- Closes the mouth of a stator slot, holds the wires in and insulates them from the tooth tips.
- From the motor's axis: the tooth tips' undersides are at radius 13.4 mm, with a 1.8 mm mouth between them.
- The slot's side walls carry a 0.25 mm insulating liner that ends at radius 13.7 mm. Between the liner's faces the slot is 3.5 mm wide there and widens outward by 15 degrees per side.
- Stack length 75 mm; the end turns lie 3 mm or more beyond each end.
- 162 V supply, 1800 V test. A bare joint between this part and the liner would be a path for leakage.
- Up to 120 °C, cut off at 130 °C; varnished in place.
- Quantity: 36,000 a year.

A flat strip would hold the wires, but the liner ends only 0.3 mm beyond the tooth tips, so current could creep round the strip's edge to the iron. I make the section a U instead. Its back spans the mouth under the tooth tips and its legs lie against the liner, running to radius 16.2 mm. They lap the liner by 2.5 mm, and any leakage has to travel that far between the two.

The section is the same all along, so the wedge is cut to length from PET profile. The wall is 0.5 mm, twice the liner's, because the back has to bridge the 1.8 mm mouth while the wires press on it. The inner corners are rounded to 0.4 mm, so the enamel isn't pinched.

At 78 mm it stands 1.5 mm out of the stack at each end, clear of the end turns.

The model, in FreeCAD:

```python
"""Slot wedge."""

from math import cos, radians, tan

import FreeCAD as App
import Part
from FreeCAD import Vector

LAMINATIONS = 150
LAMINATION_T = 0.5
SLOTS = 12
TOOTH_W = 3.2
TOOTH_R = 0.3
SLOT_TOP = 13.4
LINER_T, LINER_CUFF, SLOT_PLAY = 0.25, 1.5, 0.02
WEDGE_T, WEDGE_R, WEDGE_LAP = 0.5, 0.4, 2.5  # a U whose legs lap the liner: 2.9 of creepage from wire to iron
STACK_L = LAMINATIONS * LAMINATION_T
LINER_L = STACK_L + 2 * LINER_CUFF
SLOT_PITCH = 360 / SLOTS
LINER_EDGE = SLOT_TOP + TOOTH_R  # the liner runs down beside the wedge
WEDGE_EDGE = LINER_EDGE + WEDGE_LAP


def slope(angle):
    return tan(radians(angle))


def slot_half_width(r, inset=0):
    """Between parallel-sided teeth."""
    return r * slope(SLOT_PITCH / 2) - (TOOTH_W / 2 + inset) / cos(radians(SLOT_PITCH / 2))


def slot_section(top, inset=0):
    """A slot along +x from the radius top to the wedge's edge, or what lies so far inside its walls."""
    width = slot_half_width(top, inset)
    edge_width = slot_half_width(WEDGE_EDGE, inset)
    return Part.Face(Part.makePolygon([
        Vector(top, -width, 0),
        Vector(WEDGE_EDGE, -edge_width, 0),
        Vector(WEDGE_EDGE, edge_width, 0),
        Vector(top, width, 0),
        Vector(top, -width, 0),
    ]))


def wedge_side(depth):
    """The slot's filling under the tooth tips, so deep inside the wedge's outer face."""
    top = SLOT_TOP + SLOT_PLAY + depth
    side = slot_section(top, 2 * SLOT_PLAY + LINER_T + depth).extrude(Vector(0, 0, LINER_L))
    corners = [e for e in side.Edges
               if abs(e.CenterOfMass.x - top) < 1e-4 and abs(e.Length - LINER_L) < 1e-4]
    return side.makeFillet(WEDGE_R + WEDGE_T - depth, corners)


# A U under the tooth tips, whose legs lie against the liner.
wedge = wedge_side(0).cut(wedge_side(WEDGE_T)).removeSplitter()

result = wedge
Part.show(result)
```
